Each side of a painting robot's forearm has a service hatch, through which fitters reach the shaft couplings. The room behind it is kept at 0.5 to 10 mbar of clean air, so the hatch needs a seal that survives repeated opening.

Coordinates in mm, from the hatch's lower rear corner:
- Hatch and its raised seat share one outline: (0, 0), (160, 0), (223, 53), (223, 123), (0, 123), with 8 mm corner radii.
- The opening lies 21 mm inside that outline.
- M4 screws at (12, 12), (156, 11), (212, 58), (211, 111), (111, 111) and (12, 111).
- A pad 9 mm across and 1 mm high round each screw sets the gap between seat and hatch.
- The hatch is a 3 mm steel sheet and must not bow.
- Two per robot, 300 a year.

The sheet is thin and has only six screws, so the seal must be soft. I choose closed-cell foam, 1.5 mm thick, squeezed to the 1 mm that the pads leave.

The frame follows the hatch 1 mm inside its edge, so no foam shows or catches when the hatch is wiped. Its inner edge matches the opening, which makes it 20 mm wide. Holes of 10 mm clear the 9 mm pads. At the narrowest, 4 mm of foam stays between a hole and the opening, so the seal runs unbroken inside every screw.

Adhesive keeps the foam on the seat when the hatch comes off. Laser cutting from sheet needs no tool, and one outline serves both sides of the arm, with the adhesive on opposite faces.

The part in CadQuery (millimetres):

```python
"""Hatch gasket, flat on z = 0, with x forward and y up; the hatch's lower rear corner lies at x = 45, y = 185."""

import cadquery as cq

GASKET = 1.5  # the self-adhesive closed-cell foam that is squeezed in a cover's joint by a third
SCREW_PADS = {4: 9, 5: 10, 6: 12}  # by screw: the pads that are left standing on a land, which the cover is drawn down on

HATCH = [(45, 185), (205, 185), (268, 238), (268, 308), (45, 308)]
HATCH_CORNER = 8
HATCH_POINTS, HATCH_RIM = [(57, 197), (201, 196), (257, 243), (256, 296), (156, 296), (57, 296)], 21  # the fifth screw is in the middle of the long side


def sheet(thickness, corners, inset, radius):
    """A plate with rounded corners, its edge moved inward by inset."""
    return (
        cq.Workplane("XY")
        .polyline(corners)
        .close()
        .offset2D(-inset, "intersection")
        .extrude(thickness)
        .edges("|Z")
        .fillet(radius)
    )


inset = 1
rim = HATCH_RIM

window = sheet(GASKET, HATCH, rim, 4)

result = (
    sheet(GASKET, HATCH, inset, HATCH_CORNER - inset)
    .cut(window)
    .faces(">Z")
    .workplane(origin=(0, 0, GASKET))
    .pushPoints(HATCH_POINTS)
    .hole(SCREW_PADS[4] + 1)
)
```
